We need the upper skin of a small quadcopter's centre frame, 10,000 a year, for outdoor use. Measure from the middle, nose toward -y. Four arms, 8.2 mm wide and 3 mm thick, lie under it on the diagonals, with a lower skin beneath them. Each arm brings 2.5 mm locating pins at 27.5 and 37.5 mm and M2.5 screws at 33 and 42 mm, and its rotor lifts 4.4 N at 141 mm.

Board posts hang below by M2 screws on a 30.5 mm square. A battery socket, 15.5 x 8.1 mm, rises through at y = -35, with M2.5 screws at x = ±10.25. From below, 2.2 mm tapping screws go up into a battery tray at (±27.5, ±17) and a hood at (±13, 41) and (±26.3, -43). Plugged leads rise at x = ±26, within 8.5 mm of the cross centre line, and at the tail from y = 26 to 34, within 6 mm of the middle.

Every neighbour here needs a hole or a gap in one flat piece, so I stamp it from 1 mm aluminium 7075-T6, outline and 28 of the 30 holes. The two for the socket's screws come within 0.9 mm of the nose notch, less than the sheet's thickness. A punch would bulge that edge toward the socket, so these two are drilled after stamping.

Two arms on one side bend the frame by 2 x 4.4 x 100 = 880 N mm. The skins' middles are 4 mm apart, so each carries about 220 N. Across the middle this plate keeps two 9.5 mm strips, which gives about 12 MPa. That leaves room for a 24 mm square window, which saves 1.6 g.

The pin holes are 2.55 mm: the pins slip in, yet an arm can swing only about 0.5 mm at its rotor. The screw holes are looser, so they don't fight the pins.

The sides and tail have open notches, so leads go in with their plugs on. The nose notch is 15.8 mm wide and leaves the socket 0.15 mm a side. The outline's corners have a 2 mm radius.

The model, in build123d:

```python
"""Top plate."""

import math
from build123d import *

ARM_ANGLES = (225, 315, 45, 135)  # rotors 1 to 4; 1 and 3 turn anticlockwise seen from above
ARM_SCREWS = (33, 42)
ARM_PINS = (27.5, 37.5)
PIN_SLIP = 2.55
M2_CLEAR = 2.4
M25_CLEAR = 2.9
TAPPING_CLEAR = 2.5
PLATE_T = 1
PLATE_CORNER = 2
TOP_PLATE = ((10, 20), (10, 44), (17, 44), (21, 36), (29, 36), (36, 29), (31, 22), (31, 11.5), (21.5, 11.5), (21.5, -11.5), (31, -11.5), (31, -22), (36, -29), (29, -36), (29, -46),
             (21.5, -46), (21.5, -40), (7.9, -40), (7.9, -29))
TOP_PLATE_WINDOW = (24, 24, 5)
SHELL_BOSSES = ((-13, 41), (13, 41), (-26.3, -43), (26.3, -43))
TRAY_SCREWS = [(x, y) for x in (-27.5, 27.5) for y in (-17, 17)]
STACK_PITCH = 30.5  # the usual flight stack pattern
STACK = [(x * STACK_PITCH / 2, y * STACK_PITCH / 2) for x in (-1, 1) for y in (-1, 1)]
XT60_Y = -35
XT60_SCREWS = (-10.25, 10.25)


def polar(radius, angle, z=0, aside=0):
    a = math.radians(angle)
    return (radius * math.cos(a) - aside * math.sin(a), radius * math.sin(a) + aside * math.cos(a), z)


def both_sides(half):
    return [*((-x, y) for x, y in half), *half[::-1]]


ARM_SCREW_PLACES = [polar(s, a)[:2] for a in ARM_ANGLES for s in ARM_SCREWS]
ARM_PIN_PLACES = [polar(s, a)[:2] for a in ARM_ANGLES for s in ARM_PINS]
SOCKET_SCREWS = [(x, XT60_Y) for x in XT60_SCREWS]
TOP_PLATE_HOLES = [(PIN_SLIP, ARM_PIN_PLACES), (M2_CLEAR, STACK), (TAPPING_CLEAR, [*SHELL_BOSSES, *TRAY_SCREWS]), (M25_CLEAR, [*ARM_SCREW_PLACES, *SOCKET_SCREWS])]

with BuildPart() as plate:
    with BuildSketch() as plan:
        Polygon(*both_sides(TOP_PLATE), align=None)
        fillet(plan.vertices(), PLATE_CORNER)
        RectangleRounded(*TOP_PLATE_WINDOW, mode=Mode.SUBTRACT)
    extrude(amount=PLATE_T)
    for d, places in TOP_PLATE_HOLES:
        with Locations(*places):
            Cylinder(d / 2, 3 * PLATE_T, mode=Mode.SUBTRACT)

result = plate.part
```
